Our house-shaped cabinet has two decorative chimneys. The front and both sides of each are one folded sheet, 70 × 70 mm outside and open at the rear. I need the piece that closes the rear and fastens the chimney to the roof.

Put the datum at the chimney's centre, level with the flat of the roof. The side walls' inner faces are at x ±33.8 and their rear edges at y 35. The cap's underside is at z 69.8.

The roof is flat only from y −1 to the rear; in front of that it steps down. Two M4 screws come up through it at x ±18, y 20, from inside the roof, so that no screw shows. The piece is welded to the side walls. It carries little beyond knocks in transport. 1,200 a year.

One L-shaped piece can be both the rear wall and the foot. I fold it from 1.2 mm DC01 with a single bend and weld it between the chimney's sides.

The wall is 67.6 mm wide, which fills the gap between the sides, and 69.8 mm high, so that the cap sits on it. The foot turns forward under the chimney, where it is hidden. It is 26 mm deep and ends at y 9, well inside the flat part of the roof.

Two 5.4 mm holes in the foot take M4 clinch nuts, because 1.2 mm sheet is too thin for a useful thread. Once the chimney is welded shut, nobody can hold a loose nut inside it, so captive nuts are needed anyway. The screws come from below, and the outside stays clean.

The model, in build123d:

```python
"""Chimney back."""

import math
from build123d import *

T = 1.2  # cabinet sheet
CLINCH = {3: (4.2, 6.3, 1.5), 4: (5.4, 7.9, 2)}  # self-clinching nuts: shank, body, height
Z_EAVE = 1440
Z_TOP = 1595
FASCIA = 12
STEP_RISE = 18
STEPS = 4
STACK = 70
CHIMNEY_SCREWS = [(x, STACK / 2 - 15) for x in (-18, 18)]
Z_RIDGE = Z_EAVE + FASCIA + STEPS * STEP_RISE
CUT = Mode.SUBTRACT
X, Y, Z = Vector(1, 0, 0), Vector(0, 1, 0), Vector(0, 0, 1)


def across(axis, value):
    """The sketch plane square to an axis: (y, z) for x, (x, z) for y, (x, y) for z."""
    return {"x": Plane.YZ.offset(value), "y": Plane.XZ.offset(-value), "z": Plane.XY.offset(value)}[axis]


def prism(shape, axis, start, end, mode=Mode.ADD):
    """Extrudes a flat sketch from one station on an axis to another."""
    extrude(across(axis, start) * shape, amount=abs(end - start), dir={"x": X, "y": Y, "z": Z}[axis] * math.copysign(1, end - start), mode=mode)


def rounds(axis, start, end, d, centres=((0, 0),), mode=Mode.ADD):
    with BuildSketch() as sketch:
        with Locations(*centres):
            Circle(d / 2)
    prism(sketch.sketch, axis, start, end, mode)


def holes(axis, start, end, d, centres=((0, 0),)):
    rounds(axis, start, end, d, centres, CUT)


def section(points, t=T, radii=None):
    """The section of a bent sheet: points run along the face that lies outside the first bend; radii are inside radii."""
    points = [Vector(*p) for p in points]
    ways = [(b - a).normalized() for a, b in zip(points, points[1:])]
    side = math.copysign(1, ways[0].cross(ways[1]).Z)
    normals = [Z.cross(w) * side for w in ways]
    skins = []
    for depth in (0, t):
        edges, last = [], points[0] + normals[0] * depth
        for k, corner in enumerate(points[1:-1]):
            a, b = normals[k], normals[k + 1]
            r = radii[k] if radii else t
            reach = r + t if ways[k].cross(ways[k + 1]).Z * side > 0 else -r
            centre = corner + (a + b) * (reach / (1 + a.dot(b)))
            arc = [centre - n * (reach - depth) for n in (a, (a + b).normalized(), b)]
            edges += [Edge.make_line(last, arc[0]), Edge.make_three_point_arc(*arc)]
            last = arc[2]
        skins += [*edges, Edge.make_line(last, points[-1] + normals[-1] * depth)]
    ends = [Edge.make_line(p, p + n * t) for p, n in ((points[0], normals[0]), (points[-1], normals[-1]))]
    return Face(Wire(skins + ends))


def fold(axis, start, end, points, t=T, radii=None):
    """A bent strip whose bends run along the axis."""
    prism(section(points, t, radii), axis, start, end)


s = STACK / 2
with BuildPart() as part:
    fold("x", -s + T, s - T, [(s, Z_TOP - T - Z_RIDGE), (s, 0), (s - 26, 0)])
    holes("z", 0, T, CLINCH[4][0], CHIMNEY_SCREWS)

result = part.part
```
